Where the thinnest tube of a telescopic pole comes out of the middle one, a guide is needed that also keeps it from being pulled out. The middle tube is 20 mm outside and 18 mm inside, with a mouth that opens to 19 mm over 1.8 mm; its upper end is the datum. The thin tube is 16 mm across. It carries a piston, 17.6 mm across, whose shoulder starts 257 mm below the datum and should be free to rise at least 230 mm before it is stopped, under tugs of up to 200 N. At full length the cable pulls sideways with 9 N, some 250 mm above. During assembly a ring with a 20.25 mm bore passes over this end from above. Closed, the pole's head leaves 2 mm above the datum. Outdoor use; 400 a year.

There is just 1 mm a side between the two tubes, so the part is a thin sleeve. Its bore is 16.25 mm, a sliding fit; its spigot is 17.75 mm, with room for glue. That leaves a wall of 0.75 mm, which works because the tube backs it all round.

The spigot is 12 mm long. A longer one would guide better but costs travel; this leaves 245 mm. Less the widened mouth and the end chamfer, about 9.6 mm fits closely: 535 mm² of glue, at 0.37 MPa in a 200 N tug. The piston strikes the lower end on a narrow face of 24 mm², which gives 8.5 MPa. Nylon bears that, but it is the part's most heavily loaded spot.

A flange 1 mm thick rests on the tube's end and sets the depth when gluing. I keep it at 20 mm, flush with the tube, so that the ring can pass over. It is turned, bored and parted from nylon rod; nylon will not score the thin tube.

The part in build123d (millimetres):

```python
"""Small bush."""

from build123d import *

TUBES = [(25, 2, 313), (20, 30, 320), (16, 63, 321)]  # diameter, from, to
TUBE_WALL = 1
GLUE = 0.25
SLIDE = 0.25
COLLAR_SPIGOT = 12


def turned(*points):
    """A solid of revolution about z, from (r, z) points."""
    with BuildPart() as body:
        with BuildSketch(Plane.XZ):
            Polygon(*points, align=None)
        revolve(axis=Axis.Z)
    return body.part


def spigot_r(k):
    return TUBES[k][0] / 2 - TUBE_WALL - GLUE / 2


k = 1

r, bore, flange = TUBES[k][0] / 2, TUBES[k + 1][0] / 2 + SLIDE / 2, TUBES[k + 1][2] - TUBES[k][2]

result = turned((bore, -COLLAR_SPIGOT), (spigot_r(k) - 0.3, -COLLAR_SPIGOT), (spigot_r(k), 0.3 - COLLAR_SPIGOT), (spigot_r(k), 0), (r, 0), (r, flange), (bore, flange))
```
